Design the eye boss at the end of a harvester head's tilt crank. The tilt cylinder's rod fork closes round it with a slot 47 mm wide, and a 40 mm pin joins the two. The pin turns in a hardened steel bush, 40 x 48 x 45 mm, that the boss must hold. The crank itself is a 25 mm plate in the middle of the slot, with a rounded end 108 mm across, concentric with the pin. At full pressure the cylinder pushes with 141 kN, and the joint swings under that load with grease and grit about. One head needs one, so 150 a year.

The 25 mm plate alone would load the pin with 141 kN / (40 × 25) = 141 MPa, too much for a greased joint that swings. The boss widens the bearing to 45 mm, which gives 78 MPa and leaves 1 mm to the fork on each side.

It is turned from S355 hollow bar, so little metal is bored away and it welds to the plate. The bore is 48 mm H7 for the bush's press fit. The welds would pull a finished bore out of size and round by more than the few hundredths of that fit, so it is turned to 46 mm first, then bored to 48 mm and chamfered once the boss is welded in; the program draws it finished. An outside of 72 mm leaves a 12 mm wall round the bush, and about 18 mm of plate round the boss. The boss stands 10 mm proud of the plate on both faces, room for a fillet weld all round. Chamfers of 1 mm lead the bush in.

The part in build123d (millimetres):

```python
"""Crank boss."""

import math
from build123d import *

EYE_SEAT = {12: 14, 25: 30, 30: 36, 40: 48}  # the seat of the bush in a lug or lever, by its pin
TILT_PIN = 40
CRANK_BOSS = (72, 45)


def facing_up(edges):
    face = Face(Wire(edges))
    return face if face.normal_at().Z > 0 else -face


def outline(corners):
    """A face from corners (x, y) or (x, y, radius)."""
    points, runs = [Vector(c[0], c[1]) for c in corners], []
    for k, (p, corner) in enumerate(zip(points, corners)):
        a, b = (points[k - 1] - p).normalized(), (points[(k + 1) % len(points)] - p).normalized()
        r, half = (*corner, 0)[2], math.radians(a.get_angle(b)) / 2
        runs.append((p + a * r / math.tan(half), p + (a + b).normalized() * (r / math.sin(half) - r), p + b * r / math.tan(half)) if r else (p,))
    return joined(runs)


def joined(runs):
    edges = []
    for run, following in zip(runs, runs[1:] + runs[:1]):
        edges += [Edge.make_three_point_arc(*run)] if len(run) == 3 else []
        edges += [Edge.make_line(run[-1], following[0])] if (Vector(run[-1]) - Vector(following[0])).length > 1e-6 else []
    return facing_up(edges)


def half(corners):
    """The half section (r, z) of a round piece."""
    return Plane.XZ * outline(corners)


outside = CRANK_BOSS[0]
bore = EYE_SEAT[TILT_PIN]
length = CRANK_BOSS[1]

with BuildPart() as part:
    revolve(half([(bore / 2 + 1, 0), (outside / 2 - 1, 0), (outside / 2, 1), (outside / 2, length - 1), (outside / 2 - 1, length), (bore / 2 + 1, length),
                  (bore / 2, length - 1), (bore / 2, 1)]), Axis.Z)

result = part.part
```
